The tension dial of a pair of shears must click from one setting to the next and stay there. This plate sits under the dial and provides the click.

Interfaces, all about the pivot axis:
- Screw: 3.5 mm across with two flats 3.0 mm apart. The plate slides along it but must not turn.
- Dial above: 16 conical detents on a 3 mm radius, each 1.05 mm wide with a 140° included angle. One click moves the dial 0.022 mm.
- Disc spring below: touches the plate on a 4.2 mm circle. It has 0.25 mm of travel, of which up to 0.11 mm is used at the normal setting, and gives 39 N when flat.
- All this sits in a 9 mm round recess.

The dial must still reach a setting two clicks tighter than normal. Oil, water and disinfectant reach the plate. Yearly need: 3,000.

The spring's travel sets the height of the bumps. At the normal setting at least 0.14 mm is left. On the way to two clicks tighter, the bumps start to drop into the last detent after about 1.8 clicks, or 0.039 mm, so until then they may push the plate down by about 0.1 mm. I make the bumps 0.1 mm high.

There are four, evenly spaced on the 3 mm radius, so the plate stays level and all of them drop into detents together. Each is 0.5 mm across the top, which meets the detent's cone just as the plate touches the dial.

The plate is stamped from 0.4 mm strip in 304. The bumps are a quarter of that thickness and can be embossed from below without tearing. The disc spring does the springing, so soft strip will do.

The hole is 3.6 × 3.1 mm with rounded corners, which leaves 0.1 mm of play on the screw for sliding. The outside is 8.6 mm, 0.2 mm clear of the recess all round.

The part in FreeCAD (millimetres):

```python
"""Click plate."""

import FreeCAD as App
import Part
from FreeCAD import Vector

PIVOT_THREAD = 3.5
FLATS, KEY_R = 3, 0.7  # two flats key the screw in finger blade and click plate
PLATE_PLAY = 0.1
PLATE_D, PLATE_T = 8.6, 0.4
BUMPS, BUMP_D, BUMP_H, DETENT_RADIUS = 4, 0.5, 0.1, 3


def key_hole(d, play):
    """Length, width and corner radius of a hole that fits the screw's flats where it is d across."""
    return d + play, FLATS + play, KEY_R


length, width, corner_r = key_hole(PIVOT_THREAD, PLATE_PLAY)
key = Part.makeBox(length, width, PLATE_T, Vector(-length / 2, -width / 2, 0))
upright = [e for e in key.Edges if abs(e.tangentAt(e.FirstParameter).z) > 0.9]
key = key.makeFillet(corner_r, upright)
plate = Part.makeCylinder(PLATE_D / 2, PLATE_T).cut(key)

# Embossed bumps, which the disc spring presses into the dial's detents
bump = Part.makeCone(BUMP_D / 2 + BUMP_H, BUMP_D / 2, BUMP_H, Vector(DETENT_RADIUS, 0, 0))
bumps = Part.makeCompound(
    [bump.rotated(Vector(0, 0, 0), Vector(0, 0, 1), i * 360 / BUMPS) for i in range(BUMPS)]
)

result = plate.fuse(bumps.translated(Vector(0, 0, PLATE_T))).cut(bumps).removeSplitter()
Part.show(result)
```
